Two slotted aluminium rails, 30 x 30 mm, meet in a mitre with an inside angle of 135 degrees. Design the link that joins them from within their bottom slots.

Datum: the point where the rails' centre lines cross, and their underside. Each slot is 8.2 mm wide at its mouth. Behind a 1.8 mm lip it widens to 16.5 mm, down to a depth of 5.6, then narrows to its floor at 9 mm. Keep within 45 mm of the datum along each rail, as the shortest rail has another such joint 98 mm away.

A sensor arm hangs on one of the rails, and a knock on it prises the joint with 7 N m. The rails' upper edges then bear on each other 27 mm above the link. A floor sheet holds the joint's top together. The link must go in from the rails' ends, lock from below and leave nothing proud of the underside. Mud and water reach it. There are eight joints per robot, so 80 links a year.

A flat piece can slide in from the rails' ends and hide behind the lips, so this is a V of 3 mm stainless 304, cut by laser. It is 16 mm wide in a 16.5 mm slot, so the slots themselves align the rails. Each leg is 28 mm long.

Two M5 threads per leg, 9 and 21 mm from the corner, take set screws. These press on the slot's floor and jack the link against the lips. An 8 mm screw standing on the floor at 9 mm depth ends 1 mm inside the rail's face.

The knock pulls with 7000 / 27 = 260 N. Beside a thread, 11 x 3 mm of steel is left, which makes 8 MPa. The pull also bends the V at its corner, as the screws grip on average 15 x sin 22.5° = 5.7 mm to one side of it. There, 260 x 5.7 = 1500 N mm on a section of 17.3 x 3 mm adds 10 MPa to the pull's 5. These 15 MPa are still little for 304, which yields at about 200. The thickness is there for the thread: 3 mm holds nearly four turns of M5. Corners are rounded to 1.5 mm so that they slide in without catching.

The model, in CadQuery:

```python
"""Mitre connector. Its set screws bite into the slots' floors, and jack it against their lips.
z = 0 is its own underside, which lies on the lips, 1.8 mm above the rails' underside."""

import math
import cadquery as cq

SIDES = (-1, 1)
connector_w = 16
connector_t = 3
connector_leg = 28
connector_screws = (9, 21)
mitre = 22.5


def mirrored(points):
    """The right half of an outline, and its mirror image."""
    return [*points, *((-x, y) for x, y in reversed(points) if x)]


def connector_holes(leg):
    a = math.radians(mitre)
    return [(leg * far * math.cos(a), far * math.sin(a)) for far in connector_screws]


def connector_outline():
    """About the crossing of two rails' middles; y points into their inside angle."""
    a, w = math.radians(mitre), connector_w / 2
    end = [(connector_leg * math.cos(a) - s * w * math.sin(a), connector_leg * math.sin(a) + s * w * math.cos(a)) for s in SIDES]
    return mirrored([(0, -w / math.cos(a)), *end, (0, w / math.cos(a))])


result = (
    cq.Workplane("XY")
    .polyline(connector_outline())
    .close()
    .extrude(connector_t)
    .edges("|Z")
    .fillet(1.5)
    .faces(">Z")
    .workplane(origin=(0, 0, 0))
    .pushPoints([*connector_holes(-1), *connector_holes(1)])
    .hole(5)
)
```
